- Four of these hold a quadcopter's top plate 28.5 mm above its front plate, face to face.
- M3 × 8 screws enter from both ends, through 2.5 mm of plate below and 2 mm above.
- Upright camera plates end 3.7 mm from the axis of the front pair and 4.0 mm from that of the rear pair.
- A soft guard's ring, made to suit, grips the outside of each rear one.
- Battery and payload press down with about 50 N in a sharp climb, shared with four other posts. Crashes load them sideways.
- Used outdoors; 6,000 a year.

A round post suits both the lathe and the guard's ring, so it is turned from 6061-T6 bar and anodised against weather.

The 28.5 mm length is the gap between the plates. The diameter is 5 mm: it leaves 1 mm of metal round an M3 thread and clears the nearest camera plate by 1.2 mm. With 12.6 mm² of metal at the thread, a share of some 6 N causes about 0.5 MPa, so screw tightening and crashes matter more than flight.

The screws reach 5.5 mm in from below and 6 mm from above. Threads 8 mm deep let both clamp before they bottom. A 2.5 mm bore, the tapping size for M3, runs right through and saves a little mass. The end edges have 0.2 mm chamfers, which also help the soft ring over.

CAD program (CadQuery, mm):

```python
"""Long standoff."""

import cadquery as cq

LOWER_T = 2.5
ARM_T = 6
HEAD_H = 1.65  # ISO 7380 M3
BAY_H = 20
FRONT_Z = HEAD_H
ARM_Z = FRONT_Z + LOWER_T
MAIN_Z = ARM_Z + ARM_T
DECK_Z = MAIN_Z + LOWER_T
TOP_Z = DECK_Z + BAY_H
NOSE_H = TOP_Z - ARM_Z
POST_D, POST_THREAD, POST_CHAMFER = 5, 8, 0.2
length = NOSE_H

post = (
    cq.Workplane("XY")
    .circle(POST_D / 2)
    .extrude(length)
    .edges("%CIRCLE")
    .chamfer(POST_CHAMFER)
    .faces(">Z")
    .workplane()
    .hole(2.5)
)
for end in (">Z", "<Z"):  # M3 at each end
    post = post.faces(end).workplane().hole(3, POST_THREAD)

result = post
```
